- Holds the safety switch that stops a compressor when the door of its electrical box is opened.
- 1,500 a year, inside a closed, dry box.
- Datum: the cabinet's front left corner on the floor; x right, y back, z up.
- Switch: its flat back lies at x 400, facing right. The body covers y 46.5 to 77.5, z 514 to 610. Two M4 screws go through it at y 52 and 72, z 577, with nuts behind.
- The door's tongue enters from the front, along y, near z 596. The switch must be adjustable by 2 mm each way along y.
- The nearest support is the box's slanted side wall, 1.5 mm sheet. Its inner face runs from x 476.8, y 61.1 to x 328.8, y 254.1.
- Load: the tongue's push and pull at each closing and opening by hand.

The switch sits away from every wall and must still meet the door's tongue each time. A bent arm from the slanted wall reaches it with a single bend.

- **Arm:** 3 mm S235, 50 mm high, with its face at x 400. It runs along y, as the tongue does, so the door's push goes lengthwise through the sheet and hardly bends it. The arm is 115 mm long, from y 42 back to the wall.
- **Foot:** bent by 37.5° to lie on the slant, since atan(148 / 193) = 37.5°. It is 30 mm long, for welding to the thin wall.
- **Slots:** two, 4.5 mm wide and 8.5 mm long, 20 mm apart. They let the M4 screws move 2 mm each way along y, which takes up errors in door, hinges and weld.

Laser cutting gives slots and outline in one step. The bracket is coated with the box after welding.

The part in build123d (millimetres):

```python
"""Switch bracket."""

import math
from build123d import *

X, Y, Z = Vector(1, 0, 0), Vector(0, 1, 0), Vector(0, 0, 1)
CUT = Mode.SUBTRACT
CLEARANCE = {4: 4.5, 5: 5.5, 6: 6.6, 8: 9, 10: 11}
SHEET, BASE_SHEET = 1.5, 3
BOX_BACK = 255
BOX_RIGHT, BOX_KNEE, BOX_CORNER = 478, 62, 330  # its right wall runs in at a slant
SLANT = Vector(BOX_RIGHT - BOX_CORNER, BOX_KNEE - BOX_BACK).normalized()
SLANT_START = Vector(BOX_RIGHT, BOX_KNEE) + SLANT.cross(Z) * SHEET
DOOR_SWITCH = Vector(400, 62, 610)  # top of its back
SWITCH_SCREWS = [(-10, -33), (10, -33)]
SWITCH_SETTING = 4


def across(axis, at):
    """The sketch plane square to an axis: y, z for "x"; x, z for "y"; x, y for "z"."""
    return {"x": Plane.YZ.offset(at), "y": Plane.XZ.offset(-at), "z": Plane.XY.offset(at)}[axis]


def pull(sketch, axis, start, end, mode=Mode.ADD, taper=0):
    """Extrudes a flat sketch along an axis."""
    way = {"x": X, "y": Y, "z": Z}[axis] * math.copysign(1, end - start)
    extrude(across(axis, start) * sketch, abs(end - start), dir=way, taper=taper, mode=mode)


def outline(points, r=0):
    with BuildSketch() as shape:
        with BuildLine():
            Polyline(*points, close=True)
        make_face()
        if r:
            fillet(shape.vertices(), r)
    return shape.sketch


def fold_section(path, t):
    """The section of a folded sheet: the metal lies left of the path, and each bend has an inside radius of t."""
    points = [Vector(*p) for p in path]
    ways = [(b - a).normalized() for a, b in zip(points, points[1:])]
    lefts = [Vector(-w.Y, w.X) for w in ways]
    mitres = [lefts[0], *((a + b) / (1 + a.dot(b)) for a, b in zip(lefts, lefts[1:])), lefts[-1]]
    others = [p + m * t for p, m in zip(points, mitres)]
    with BuildSketch() as shape:
        add(outline(points + others[::-1]))
        for k in range(1, len(points) - 1):
            outer, inner = (points[k], others[k]) if ways[k - 1].cross(ways[k]).Z > 0 else (others[k], points[k])
            fillet(shape.vertices().sort_by_distance(inner)[0], t)
            fillet(shape.vertices().sort_by_distance(outer)[0], 2 * t)
    return shape.sketch


def fold(path, axis, start, end, t=SHEET):
    pull(fold_section(path, t), axis, start, end)


def switch_slots(places, turn=0):
    with BuildSketch() as slots:
        with Locations(*places):
            SlotCenterToCenter(SWITCH_SETTING, CLEARANCE[4], rotation=turn)
    return slots.sketch


x, y, z = DOOR_SWITCH
heel = SLANT_START + SLANT * (x + BASE_SHEET - SLANT_START.X) / SLANT.X
with BuildPart() as bracket:
    fold([(heel.X, y - 20), (heel.X, heel.Y), tuple(heel - SLANT * 30)[:2]], "z", z - 60, z - 10, BASE_SHEET)
    pull(switch_slots([(y - u, z + v) for u, v in SWITCH_SCREWS]), "x", x, heel.X, CUT)

result = bracket.part
```
